A stretched flat belt carries balls up through a robot. Its upper drum turns on a shaft between two sloping rails, and one plate on each rail's inner side holds the shaft's bearing.

- Rail: 25.4 mm square tube. Two fixed 4.8 mm screws pass through it on its centreline, 42 mm apart, each in an 8 mm spacer, 25 mm long, that keeps the tube from being crushed.
- Shaft axis: midway between the screws along the rail, and 30 mm below the centreline.
- Bearing: 28.58 mm outside diameter, with a 31.1 mm flange 1.6 mm thick, pressed in by hand tools.
- The belt's length varies, so the axis must move at least 3 mm either way along the rail and then stay put.
- Belt pull: up to 100 N on each plate, along the rail, when a ball jams.
- Indoor use. Two plates a year, alike for left and right.

Adjustment decides the holes. The screws stay fixed in the rail, so the plate gets two 5.2 mm wide slots along it, each giving 4 mm either way. Moving the axis 4 mm changes the belt's path by about 8 mm.

The pull acts 30 mm below the screws and tries to turn the plate: 100 x 30 / 42 = 71 N across each screw. Each screw also takes half the pull, 50 N, along its slot, where only friction holds the plate. Together that is 87 N, which at a friction of 0.2 needs about 440 N of clamping. Tightened to 3 N m, a 4.8 mm screw clamps with 1000 N or more even in a stiff locknut, so the axis stays put. A plate of 2.5 mm 5052 is enough, laser-cut with no bends. The bearing's seat is reamed to 28.57 mm, a light press, and the flange stops the bearing from passing through.

The outline tapers from 72 mm at the slots towards the bearing, leaving almost 9 mm of metal round the seat. It is symmetric, so one plate turned over serves the other rail.

The model, in CadQuery:

```python
"""Idler plate. Its slots run along the rail and set the belt's tension."""

import cadquery as cq

SHEET = 2.5
SCREW_HOLE = 5.2
BIG_BEARING = 28.58
BIG_SEAT = round(BIG_BEARING - 0.01, 2)  # press fit in metal
IDLER_DROP = 30
IDLER_SCREWS = 21
IDLER_ADJUST = 4

cheek = (
    cq.Workplane("XY")
    .polyline([
        (14, -IDLER_DROP - 23), (36, -12), (36, 12),
        (-36, 12), (-36, -12), (-14, -IDLER_DROP - 23),
    ])
    .close()
    .extrude(SHEET)
    .edges("|Z")
    .fillet(5)
    .faces(">Z")
    .workplane(origin=(0, 0, 0))
    .pushPoints([(0, -IDLER_DROP)])
    .hole(BIG_SEAT)
    .faces(">Z")
    .workplane(origin=(0, 0, 0))
    .pushPoints([(-IDLER_SCREWS, 0), (IDLER_SCREWS, 0)])
    .slot2D(2 * IDLER_ADJUST + SCREW_HOLE, SCREW_HOLE)
    .cutThruAll()
)

result = cheek
```
